One flank of a pallet shuttle needs a removable cover over wheels, chains and sensors. From mid-length, centreline and rail top (mm), 130 wheels turn at x = ±284.2 and ±430.2, height 65, with faces at y = 498. A lifting bar works inside y = 350; the rack begins at y = 530. M5 screws enter posts at x = ±558.1 (y = 370, heights 100 and 135) and, from below, a floor tab at height 18 (x = ±90, y = 483). Each end has a stop button (y = 397, height 52, free radius 40), a 27 plug (397, 116) and an M10 towing eye (370, 117.5). Sensors look out diagonally at the corners (height 84), up at x = ±527, y = 427.5 (through lenses of 8), and sideways at x = 141, height 60; a 38 x 7 lamp sits at y = 456, and a radio needs 390 without metal along the top edge. 200 a year.

The cover must come off by hand and let many things look out. DC01 sheet of 1.9 folds well and holds its shape over 1,120. The blank is laser-cut with nearly all openings, then folded seven times, which suits 200 a year without a press die.

The skirt's outer face is at y = 500, so its inner face is level with the wheel faces. The wheels therefore stand in arches of radius 69, 4 clear of the tyres. The corners are cut at 45 degrees by 48, which faces their tall slots along the sensors' view. The slots for the sensors that look up are 9 wide and lie at y = 427.5, which leaves 0.5 free on either side of each lens. At y = 426 their edge at 430.5 would hide 1 of each lens, which reaches 431.5, and might throw its light back.

The recess for each stop button is open below, so the cover lifts straight off past it. A 12 lip beside the lifting bar stiffens the long inner edge. The lower flange carries clinch nuts for the screws from below. A cut-out of 390 in the top edge takes a window that lets the radio through.

The model, in build123d:

```python
"""Rear cover."""

import math
from build123d import *

SKIN = 1.9
PLATE = 9.53
CLEAR = {3: 3.4, 4: 4.5, 5: 5.5, 6: 6.6, 8: 9, 10: 11}  # ISO 273 clearance holes
LENGTH, WIDTH, HEIGHT = 1120, 1000, 150
SKIRT_Z, SKIRT_STEP = 15, (190, 20)  # lower edge; half length and height of its raised middle
CORNER, EDGE_R = 48, 10  # cut corners; rounded top edge
ARCH_R, CUSP_Z = 69, 82
CORNER_SLOT = (16, 108, 84, 3)  # width, height, middle's height, offset toward the end
FACET_HALF = 195
FACET_Y = 468
FACET_Z = 131
DECK_SLOT, DECK_SLOT_AT = (40, 9), (527, 427.5)  # centred over the lenses that look up
LAMP, LAMP_Y = (38, 7), 456  # cut-out of the status lamp
RANGER, RANGER_AT = (28, 52), (141, 60)  # window of the distance sensor
STOP_Y = 397
STOP_Z = 52
STOP_ROOM = 40
RELEASE_Z, RELEASE_HOLE, TOW_AT = 116, 30, (370, 117.5)  # for rescue: brake release socket, and M10 thread for a towing eye
RETURN_SCREWS = ((370, 100), (370, 135))
HEM_HALF, HEM_W, HEM_SCREWS, HEM_Y = 110, 28, (-90, 90), 483  # lower flange of the side covers
COVER_LIP = 12
BAR_Y = 291
BAR_W = 118
BAR_GAP = 2
LINK = 12.7
TEETH = 15
SMALL_TEETH = 13
LINKS = {"Left chain": 56, "Right chain": 64, "Pair chain": 38, "Cross chain": 108, "Lane motor chain": 26, "Aisle motor chain": 32}
FAR_TEETH = {**dict.fromkeys(LINKS, TEETH), "Lane motor chain": SMALL_TEETH}
SPAN = {name: LINK / 4 * (free + math.sqrt(free**2 - 2 * ((TEETH - far) / math.pi) ** 2))  # between the sprockets
        for name, far in FAR_TEETH.items() for free in [LINKS[name] - (TEETH + far) / 2]}
AXLE_Z = 65
LANE_SHAFT_Z = 95
SHAFT_RISE = LANE_SHAFT_Z - AXLE_Z
LEFT_RUN, RIGHT_RUN, MOTOR_RUN = (math.sqrt(SPAN[name] ** 2 - SHAFT_RISE**2) for name in ("Left chain", "Right chain", "Lane motor chain"))
INNER_X = (LEFT_RUN + RIGHT_RUN) / 2
OUTER_X = INNER_X + SPAN["Pair chain"]
FRAME_Z = 18  # top of the floor tab, on which the lower flange lies
COVER_Z = HEIGHT - SKIN
POST_X = LENGTH / 2 - SKIN
UP = Vector(0, 0, 1)


def slab(x0, x1, y0, y1, radius=0, mode=Mode.ADD):
    """A rectangle between its edges, in the open sketch."""
    with Locations(((x0 + x1) / 2, (y0 + y1) / 2)):
        if radius:
            RectangleRounded(abs(x1 - x0), abs(y1 - y0), radius, mode=mode)
        else:
            Rectangle(abs(x1 - x0), abs(y1 - y0), mode=mode)


def strip(plane, points, thick, radius):
    """The section of bent sheet that lies to the left of the points."""
    right = [Vector(point) for point in points]
    normals = [UP.cross(b - a).normalized() for a, b in zip(right, right[1:])]
    left = [point + (m + n) * thick / (1 + m.dot(n)) for point, m, n in zip(right, normals[:1] + normals, normals + normals[-1:])]
    bends = [(a, b) if m.cross(n).Z > 0 else (b, a) for a, b, m, n in zip(left[1:], right[1:], normals, normals[1:])]
    with BuildSketch(plane) as section:
        Polygon(*right, *left[::-1], align=None)
        for corners, r in zip(zip(*bends), (radius, radius + thick)):
            fillet([v for v in section.vertices() if any((v.center() - corner).length < 0.01 for corner in corners)], r)
    return section.sketch


COVER_Y = BAR_Y + BAR_W / 2 + BAR_GAP
SKIRT = Plane((0, WIDTH / 2, 0), x_dir=(1, 0, 0), z_dir=(0, -1, 0))  # the side's outer face, looking in
CORNER_FACE = Plane((LENGTH / 2 - CORNER / 2, WIDTH / 2 - CORNER / 2, 0), x_dir=(1, -1, 0), z_dir=(-1, -1, 0))
SKIRT_HALF = LENGTH / 2 - CORNER - 2 * SKIN * math.tan(math.pi / 8)  # up to the corner's bend


def side_cover(toward):
    """Edge strip, skirt and corners; `toward` is the sign of the product's +x in this piece."""
    x_end, y_out, y_lip, z_round = LENGTH / 2, WIDTH / 2, COVER_Y + 2 * SKIN, HEIGHT - EDGE_R
    with BuildPart() as cover:
        wrap = [(x_end, y_lip), (x_end, y_out - CORNER), (x_end - CORNER, y_out), (SKIRT_HALF - 5, y_out)]
        extrude(strip(Plane.XY.offset(SKIRT_Z), wrap, SKIN, SKIN), COVER_Z - 0.2 - SKIRT_Z, dir=UP)
        with BuildSketch(CORNER_FACE):
            start = 2 * SKIN * math.tan(math.pi / 8) - CORNER / math.sqrt(2)
            Polygon((start - 20, z_round - 2), (start, z_round - 2), (start + 14, COVER_Z), (start - 20, COVER_Z), align=None)  # passes under the round edge
            with Locations((CORNER_SLOT[3], CORNER_SLOT[2])):
                RectangleRounded(*CORNER_SLOT[:2], 3)
        extrude(amount=12, both=True, mode=Mode.SUBTRACT)
        with Locations(*[Plane((x_end, y, z), z_dir=(1, 0, 0)) for y, z in RETURN_SCREWS]):
            Hole(CLEAR[5] / 2, PLATE)
        with BuildSketch(Plane.YZ.offset(x_end)):
            slab(0, STOP_Y + STOP_ROOM, -HEIGHT, STOP_Z + STOP_ROOM, STOP_ROOM)  # open below, so that the cover lifts off past the stop button
            with Locations(TOW_AT):
                Circle(CLEAR[10] / 2)
        extrude(amount=-2 * SKIN, mode=Mode.SUBTRACT)
        mirror(about=Plane.YZ)
        extrude(strip(Plane.YZ, [(y_out, SKIRT_Z), (y_out, HEIGHT), (FACET_Y, HEIGHT)], SKIN, EDGE_R - SKIN), SKIRT_HALF, both=True)
        extrude(strip(Plane.YZ, [(y_lip + 5, HEIGHT), (COVER_Y, HEIGHT), (COVER_Y, HEIGHT - COVER_LIP)], SKIN, SKIN), POST_X - 2, both=True)
        with BuildSketch(Plane.XY.offset(COVER_Z)):
            half = [(x_end, y_lip), (x_end, y_out - CORNER), (x_end - CORNER + EDGE_R, y_out - EDGE_R)]
            Polygon(*half, *[(-x, y) for x, y in half[::-1]], align=None)
        extrude(amount=SKIN)
        with BuildSketch(Plane.XY.offset(FACET_Z)):
            slab(-FACET_HALF, FACET_HALF, FACET_Y, y_out + 1)
            with Locations((-DECK_SLOT_AT[0], DECK_SLOT_AT[1]), DECK_SLOT_AT):
                RectangleRounded(*DECK_SLOT, 3)
            with Locations((0, LAMP_Y)):
                Rectangle(LAMP[0] + 0.4, LAMP[1] + 0.4)
        extrude(amount=HEIGHT, mode=Mode.SUBTRACT)
        with BuildSketch(SKIRT):
            for s in (-1, 1):
                with Locations((s * INNER_X, AXLE_Z), (s * OUTER_X, AXLE_Z)):
                    Circle(ARCH_R)
                slab(s * (INNER_X - ARCH_R), s * (OUTER_X + ARCH_R), 0, AXLE_Z)
                slab(s * INNER_X, s * OUTER_X, 0, CUSP_Z)
                slab(s * HEM_HALF, s * (HEM_HALF + 2), 0, FRAME_Z + 3 * SKIN)  # relief beside the hem
            half, step = SKIRT_STEP
            Polygon((-half - 10, SKIRT_Z), (half + 10, SKIRT_Z), (half, step), (-half, step), align=None)
            slab(-HEM_HALF, HEM_HALF, 0, FRAME_Z + 2 * SKIN)
            with Locations((toward * RANGER_AT[0], RANGER_AT[1])):
                RectangleRounded(*RANGER, 3)
        extrude(amount=2 * SKIN, mode=Mode.SUBTRACT)
        extrude(strip(Plane.YZ, [(y_out - HEM_W, FRAME_Z), (y_out, FRAME_Z), (y_out, FRAME_Z + 8)], SKIN, SKIN), HEM_HALF, both=True)
        with Locations(*[(x, HEM_Y, FRAME_Z) for x in HEM_SCREWS]):
            Hole(6.4 / 2, PLATE)  # for M5 clinch nuts
    return cover.part


with BuildPart() as cover:
    add(side_cover(1))
    with Locations(*[Plane((s * LENGTH / 2, STOP_Y, RELEASE_Z), z_dir=(1, 0, 0)) for s in (-1, 1)]):
        Hole(RELEASE_HOLE / 2, PLATE)

result = cover.part
```
